Two electrodes in the hull tell a pool cleaner whether it is under water, and each carries only a sensing current through the wall of a sealed head. The outer seat of its boss is the datum. A gland, 4.7 mm wide and 2 mm deep, takes a 2 x 1.5 mm O-ring, then a 2.36 mm hole runs on to the boss's inner end at 16 mm. There a 0.3 mm solder tag for M2 and a 1.6 mm M2 nut connect the lead. Outside, the electrode must stay wetted and must not catch on hands. It faces chlorinated water at up to 3 m, and we use 100,000 a year.

Bare metal in chlorinated water means 316 stainless. The part is a small headed pin, so it is cold headed and its M2 thread rolled, with hardly any waste at 100,000 a year.

The 2.4 mm shank leaves (4.7 − 2.4) / 2 = 1.15 mm for the 1.5 mm O-ring, a squeeze of 23%. It is slightly larger than its hole, so it holds before the nut is on. A 5.8 mm collar covers the gland and traps the ring. Its low dome rises only 1.3 mm, which gives the water a broad face and hands nothing to catch on.

The full shank stops at 14.4 mm, short of the boss's inner end. The nut therefore bears on the tag and the boss, not on a shoulder, and draws the collar down on its seat. The M2 tail stands out by 3.2 mm: 0.3 for the tag, 1.6 for the nut and 1.3 mm to spare.

The model, in FreeCAD:

```python
"""Water contact."""

import FreeCAD as App
import Part
from FreeCAD import Vector

CHARGE_D = 2.4
CONTACT_GRIP = 16
COLLAR_D = 5.8
STUD_D = 2
STUD_L = 3.2


def spun(corners):
    """The section (radius, z) revolved about z."""
    points = [Vector(r, 0, z) for r, z in corners]
    face = Part.Face(Part.makePolygon(points + points[:1]))
    return face.revolve(Vector(0, 0, 0), Vector(0, 0, 1), 360)


def pin_section(grip, top, tail=STUD_D):
    """A headed pin with an M2 tail; the shank ends inside its boss, so that the nut draws the collar down on the O-ring's gland."""
    r, end = CHARGE_D / 2, -grip - STUD_L
    return [(0, end), (tail / 2 - 0.2, end), (tail / 2, end + 0.3), (tail / 2, 1 - grip), (r, 1.6 - grip), (r, 0), (COLLAR_D / 2, 0), *top]


CONTACT_TOP = [(COLLAR_D / 2, 0.5), (1.4, 1.2), (0, 1.3)]

contact = spun(pin_section(CONTACT_GRIP, CONTACT_TOP))

result = contact
Part.show(result)
```
